In a heated writing tool this piece holds the hot core and keeps its heat from the body. Datum: the core's shoulder, z = 0, upward to the cool end, in mm.

- Core, 200 °C: thread M10 x 1, male, z 2 to 7, above a shoulder 11.6 across.
- Body, about 65 °C: a seat at z = 32, 16 in diameter and 3 deep, with a 14 hole through it. A screwed tube, 12 bore, presses down from above and must clamp this piece.
- The core must stay centred and square when hot.
- Heat through the piece itself: below 3 W.
- A thermal fuse, 4 by 11, and the heater's wires lie inside it.
- The writing point is 54 below the datum and may be pushed sideways with 10 N.
- 100 a year.

Plastic would insulate better, but at 200 °C it creeps and the point would wander. Stainless steel conducts about a tenth as well as aluminium, so a thin tube of it does both jobs.

The wall is 0.6 mm, 11.6 mm outside and 10.4 inside, over 24 mm of free length. It passes 16 × 20.7 / 24 / 1000 = 0.014 W/K, or 1.9 W across 135 K. In aluminium it would be near 20 W.

A side push of 10 N gives 860 N mm at the flange. With a section modulus of 54 mm³ that is 16 MPa.

The flange is 4 mm thick in a 3 mm seat, so the screwed tube always reaches it. At 15.96 mm it centres in the 16 mm seat. Thread, shoulders and rim are turned in one chucking, which keeps the core square; the bore is then drilled. The 0.8 mm of metal round the M10 thread is thin, a price of the slim tube.

The model, in OpenSCAD:

```openscad
// Heat break. Heights are from the writing point: the brief's datum, the core's shoulder, is at z = 54 here.

$fn = 96;

heat_break_bore = 10.4;
heat_break = [
    [5, 54], [5.8, 54], [5.8, 86], [7.78, 86], [7.98, 86.2], [7.98, 90],
    [heat_break_bore / 2, 90], [heat_break_bore / 2, 62], [5, 62]
];

rotate_extrude()
    polygon(heat_break);
```
